This hub joins a mower's cutting disc to its motor and must run true at 2300 rpm, in wet grass. Heights are from the disc's top face. The 8 mm motor shaft comes from above and ends at that level; a flat, 3.5 mm from its axis, runs from 6.3 to 11.5 mm up. The plastic disc is 3.5 mm thick there, with a 14.1 mm centre hole and three holes for M4 × 8 screws from below, on a 24 mm circle. Screw heads leave a circle of 24 mm free from 8.7 mm upward, a plate's 20 mm bore surrounds the axis from 11.8 mm, the cutter guard's roof with a 16.1 mm hole follows from 13.3 mm, and the motor begins at 14.8 mm. The peak torque is 0.24 N m. We build 20,000 a year.

Running true is what matters, so bore, flange face and pilot are turned in one chucking. Aluminium 6061-T6 cuts quickly, holds M4 threads and is anodised against wet grass.

A flange of 34 mm diameter and 5 mm thickness carries the disc. It gives the three M4 threads their depth and stays below the screw heads above it. A 14 mm pilot centres the disc and reaches 2 mm through it. The bore ends blind inside the pilot, so grass juice cannot creep up the shaft from below.

The body above is 18 mm across and 12.5 mm high, which turns freely in the 20 mm bore and stops 0.8 mm short of the guard's roof. An M4 set screw at 8.5 mm presses on the shaft's flat. It points at the axis, so the torque bears on the edge of its 2.5 mm tip, 1.25 mm off centre. At 0.24 N m it sees roughly 0.24 / 0.00125 = 192 N, which is little for an M4 thread in this 5 mm wall. Because the flat has a lower shoulder, the screw also keeps the hub from dropping off if it loosens slightly.

The part in FreeCAD (millimetres):

```python
"""Disc hub. Its flange lies on z = 0, the disc's top."""

import math
import FreeCAD as App
import Part
from FreeCAD import Vector

DISC_PCD = 24
DISC_PHASE = 30
HUB_FLANGE, HUB_T, HUB_BODY, HUB_H, HUB_PILOT, HUB_NOSE, HUB_SET, HUB_DRILL = 34, 5, 18, 12.5, 14, 5.5, 8.5, 7.8
CUTTER_SHAFT = 8


def slope(degrees):
    return math.tan(math.radians(degrees))


points = [(0, -HUB_NOSE), (HUB_PILOT / 2, -HUB_NOSE), (HUB_PILOT / 2, 0), (HUB_FLANGE / 2, 0), (HUB_FLANGE / 2, HUB_T), (HUB_BODY / 2, HUB_T),
          (HUB_BODY / 2, HUB_H), (CUTTER_SHAFT / 2, HUB_H), (CUTTER_SHAFT / 2, 0),
          (HUB_DRILL / 2, 0), (HUB_DRILL / 2, -0.6), (0, -0.6 - HUB_DRILL / 2 / slope(70))]
profile = Part.makePolygon([Vector(x, 0, z) for x, z in points + points[:1]])
hub = Part.Face(profile).revolve(Vector(0, 0, 0), Vector(0, 0, 1), 360)

rims = [e for e in hub.Edges if isinstance(e.Curve, Part.Circle)
        and (abs(e.Curve.Center.z + HUB_NOSE) < 1e-6 or abs(e.Curve.Center.z - HUB_H) < 1e-6)]
hub = hub.makeChamfer(0.5, rims)

cuts = []
for i in range(3):
    angle = math.radians(DISC_PHASE + i * 120)
    cuts.append(Part.makeCylinder(2, HUB_T, Vector(DISC_PCD / 2 * math.cos(angle), DISC_PCD / 2 * math.sin(angle), 0)))
cuts.append(Part.makeCylinder(2, HUB_BODY, Vector(-HUB_BODY, 0, HUB_SET), Vector(1, 0, 0)))

result = hub.cut(cuts).removeSplitter()
Part.show(result)
```
